This plate closes the front of a pipetting head and carries the bracket of its hand grip. Heights count from the underside of the head's cylinder block, x from its middle, depth from the bracket's face. The bracket has M4 threads at x ±13, heights 46 and 75; the hand can press down with 100 N, 125 mm ahead. Side plates 112 mm apart take M4 screws at heights 45 and 55, depth 5.5. A deck at height 131 takes M3 screws at x ±19, depth 5. A fork 12.4 mm wide and 10 mm thick swings ±15° through the plate about an axis at height 92, depth 27, reaching 40 mm from it; the plate is fitted over it from the front. At x 44.5, depth 5, a vertical screw turns on a 5 mm journal, 6.5 mm long, with its thrust washer resting at height 67.7. Its nut above reaches in to x 33. Moving parts behind leave 12 mm. 300 a year.

The grip's push is a moment of 12.5 N m. The side screws alone, 10 mm apart, would resist it badly, so a tower 54 mm wide rises to the deck. Over the 81 mm between side screws and deck, the top screws share only about 154 N.

The tower stops 6 mm short of the nut. Beside it the plate is cut down to height 67.7, and that ledge carries the thrust washer. A reamed 5 mm hole in the ledge is the screw's lower bearing.

The fork passes a window 16.4 mm wide and 37 mm high, which also lets its tilted end through when the plate is fitted. The strips left beside the window see about 14 MPa, and about 19 MPa where the upper bracket screws pierce them, so 6061-T6, 10 mm thick, is ample. That thickness also suits the edge threads and leaves 2 mm behind.

The bracket's screws are countersunk from the rear to stay clear of the moving parts. The plate is milled, its edges are drilled in a jig, and it is anodised.

The part in build123d (millimetres):

```python
"""Front plate. It carries the grip's bracket, and is screwed to the side plates below and to the deck above."""

from build123d import *

BLOCK = (112, 96, 30)
STROKE, BLOW_OUT = 15.9, 2.5  # 200 microlitres, and 31 more
HEAD_FRONT = -60
WALL_T = 10
FRONT_Z = 39
DECK_Z = 131
INSIDE_X = BLOCK[0] / 2
FRONT_END_HOLES = [(-54.5, 45), (-54.5, 55)]
FRONT_TOP_HOLES = [(x, HEAD_FRONT + WALL_T / 2) for x in (-19, 19)]
ROCKER_Y, ROCKER_Z, ROCKER_R, ROCKER_T, STOP_R = -33, 92, 35, 10, 22
HALF = (STROKE + BLOW_OUT) / 2
FORK_W = 12.4
BRACKET_HOLES = [(x, z) for x in (-13, 13) for z in (46, 75)]
VOLUME_X = 44.5
VOLUME_Y = ROCKER_Y - STOP_R
NUT_H = 12
NUT_Z, NUT_SPARE = ROCKER_Z - HALF * STOP_R / ROCKER_R - ROCKER_T / 2 - NUT_H, 0.5  # spare travel at each end, for calibration
SCREW_Z = NUT_Z - NUT_SPARE
PITCH = {3: 0.5, 4: 0.7, 5: 0.8, 6: 1, 7: 0.5, 8: 1.25, 12: 1.5}
CLEARANCE = {3: 3.4, 4: 4.5, 5: 5.5, 6: 6.6}
UP = [0, 0, 1]
REAR = [0, 1, 0]
HANGING = (Align.CENTER, Align.CENTER, Align.MAX)
SIDES = (-1, 1)


def outline(*corners):
    """A polygon; a third number rounds that corner."""
    Polygon(*[corner[:2] for corner in corners], align=None)
    for u, v, radius in (corner for corner in corners if len(corner) == 3):
        fillet(vertices().sort_by_distance((u, v, 0))[0], radius)


def on(way, level, points):
    """Places on the face that looks along `way`; the points give the other two coordinates."""
    k = [abs(c) for c in way].index(1)
    return [Plane((*p[:k], level, *p[k:]), z_dir=way).location for p in points]


def drill(places, *steps):
    with Locations(*places):
        for d, depth in steps:
            Cylinder(d / 2, depth, align=HANGING, mode=Mode.SUBTRACT)


def tap(places, d, depth):
    drill(places, (d, depth), (round(d - PITCH[d], 1), depth + 2 * PITCH[d]))


def ream(places, d, depth):
    drill(places, (d, depth), (round(d - 0.2, 1), depth + 0.6))


def countersink(places, d, through):
    drill(places, (CLEARANCE[d], through))
    with Locations(*places):
        Cone(d / 2, 1.12 * d, 0.62 * d, align=HANGING, mode=Mode.SUBTRACT)


ledge, x = SCREW_Z - 1, 27
with BuildPart() as part:
    with BuildSketch(Plane.XZ):
        outline((-INSIDE_X, FRONT_Z), (INSIDE_X, FRONT_Z), (INSIDE_X, ledge), (x, ledge, 5.5), (x, DECK_Z), (-x, DECK_Z), (-x, ledge, 5.5), (-INSIDE_X, ledge))
        with Locations((0, ROCKER_Z - 1)):
            RectangleRounded(FORK_W + 4, 37, 5.5, mode=Mode.SUBTRACT)
    extrude(amount=-WALL_T)
    countersink(on(REAR, WALL_T, BRACKET_HOLES), 4, WALL_T)
    ream(on(UP, ledge, [(VOLUME_X, VOLUME_Y - HEAD_FRONT)]), 5, 6.5)
    tap(on(UP, DECK_Z, [(u, y - HEAD_FRONT) for u, y in FRONT_TOP_HOLES]), 3, 9)
    for s in SIDES:
        tap(on([s, 0, 0], s * INSIDE_X, [(y - HEAD_FRONT, z) for y, z in FRONT_END_HOLES]), 4, 9.5)

result = part.part
```
